Design the large gear of a 6:1 reduction between a small motor and an oil pump. The pinion has 18 teeth of module 0.6, and the centres are 37.8 mm apart.

With the mounting plate's face as z=0, the pinion's teeth run from z=1 to 7. The pump shaft is 5.985 mm thick and ends at z=12.5. Its last 7 mm have a flat, 2.5 mm from the axis. A cover closes the space at z=13.5 and at a radius of 34.2 mm from the shaft.

The gear turns at 1,600 rpm, reverses at every grip, and passes up to 0.8 N m. The hand hangs on a robot arm, so grams count. It has to come off the shaft for service. We need two a year.

Six times 18 gives 108 teeth, which also fits the centre distance: 0.6 × (18 + 108) / 2 = 37.8 mm. The tips reach 33 mm, 1.2 mm inside the cover.

Tooth force is only 0.8 N m / 32.4 mm = 25 N, so a 5 mm face is enough. It runs from z=1.5 to 6.5, within the pinion's width. I choose 16MnCr5, turned, hobbed, case-hardened and ground, for wear under constant reversing.

A hub 14 mm across and 6 mm long carries an M3 set screw, which bears on the shaft's flat and turns the load both ways without slipping round. The hub ends level with the shaft, 1 mm short of the cover.

Six 13 mm holes on a 19 mm radius take out about 31 g. They leave 5.5 mm of web at the hub, 6 mm between holes and 6 mm under the teeth.

The part in build123d (millimetres):

```python
"""Wheel. Here z=0 is its face toward the mounting plate, which lies 1.5 mm above the plate's face."""

import math
from collections import namedtuple
from build123d import *

EDGE, LEAD_IN = 0.5, 0.3
BUSH_D = 6
SHOULDER_R = 0.5
MODULE = 0.6
WHEEL_TEETH = 108
BACKLASH = 0.05
WHEEL_W = 5
WHEEL_HUB_D = 14
WHEEL_HUB_L = 6
WHEEL_HOLE_R = 19
WHEEL_HOLE_D = 13
COARSE = {2: 0.4, 2.5: 0.45, 3: 0.5, 4: 0.7, 5: 0.8}
X = Vector(1, 0, 0)
Z = Vector(0, 0, 1)
UP = (Align.CENTER, Align.CENTER, Align.MIN)
Drilling = namedtuple("Drilling", "at along d depth tap tap_depth pitch reamed lead", defaults=(0, 0, 0, False, 0))


def tapped(at, along, size, length, depth=None, pitch=None):
    """A thread of that length in a core hole, which is two pitches deeper unless its depth is given."""
    pitch = pitch or COARSE[size]
    return Drilling(at, along, round(size - pitch, 2), depth or length + 2 * pitch, size, length, pitch)


def reamed(at, along, d, depth):
    """A hole of H7, reamed or bored, with a lead-in."""
    return Drilling(at, along, d, depth, reamed=True, lead=LEAD_IN if d < 8 else EDGE)


def drill(holes):
    """Cuts the drillings out of the piece that is being built."""
    for hole in holes:
        with Locations(Plane(hole.at, z_dir=hole.along)):
            Cylinder(hole.d / 2, hole.depth, align=UP, mode=Mode.SUBTRACT)
            if hole.tap:
                Cylinder(hole.tap / 2, hole.tap_depth, align=UP, mode=Mode.SUBTRACT)
            if hole.lead:
                Cone(hole.d / 2 + hole.lead, hole.d / 2, hole.lead, align=UP, mode=Mode.SUBTRACT)


def polar(r, angle):
    return r * math.cos(math.radians(angle)), r * math.sin(math.radians(angle))


def gear_outline(module, teeth):
    """Involute teeth of 20 degrees, the first on +x."""
    pitch = module * teeth / 2
    base, root, tip = pitch * math.cos(math.radians(20)), pitch - 1.25 * module, pitch + module
    involute = lambda r: math.sqrt(r * r - base * base) / base - math.acos(base / r)
    half = lambda r: math.degrees((math.pi * module / 2 - BACKLASH) / (2 * pitch) + involute(pitch) - involute(max(r, base)))
    foot, edges = max(base, root), []
    for k in range(teeth):
        at = lambda r, side, k=k: polar(r, k * 360 / teeth + side * half(r))
        for side in (-1, 1):
            edges.append(Edge.make_three_point_arc(at(foot, side), at((foot + tip) / 2, side), at(tip, side)))
            if foot > root:
                edges.append(Edge.make_line(at(root, side), at(foot, side)))
        edges.append(Edge.make_three_point_arc(at(tip, -1), at(tip, 0), at(tip, 1)))
        edges.append(Edge.make_line(at(root, 1), at(root, -1, k + 1)))
    return Face(Wire(edges))


def shoulders(gear, d, *heights):
    return [edge for edge in gear.edges().filter_by(GeomType.CIRCLE) if math.isclose(edge.radius, d / 2) and any(abs(edge.center().Z - z) < 0.001 for z in heights)]


WHEEL_HOLES = [Drilling((*polar(WHEEL_HOLE_R, 30 + 60 * k), 0), Z, WHEEL_HOLE_D, WHEEL_W) for k in range(6)]
WHEEL_BORE = reamed((0, 0, 0), Z, BUSH_D, WHEEL_W + WHEEL_HUB_L)
WHEEL_SET = tapped((WHEEL_HUB_D / 2, 0, WHEEL_W + WHEEL_HUB_L / 2), -X, 3, WHEEL_HUB_D / 2 - 1.5, WHEEL_HUB_D / 2)

with BuildPart() as wheel:
    extrude(gear_outline(MODULE, WHEEL_TEETH), amount=WHEEL_W, dir=Z)
    Cylinder(WHEEL_HUB_D / 2, WHEEL_W + WHEEL_HUB_L, align=UP)
    fillet(shoulders(wheel, WHEEL_HUB_D, WHEEL_W), SHOULDER_R)
    drill([WHEEL_BORE, WHEEL_SET, *WHEEL_HOLES])

result = wheel.part
```
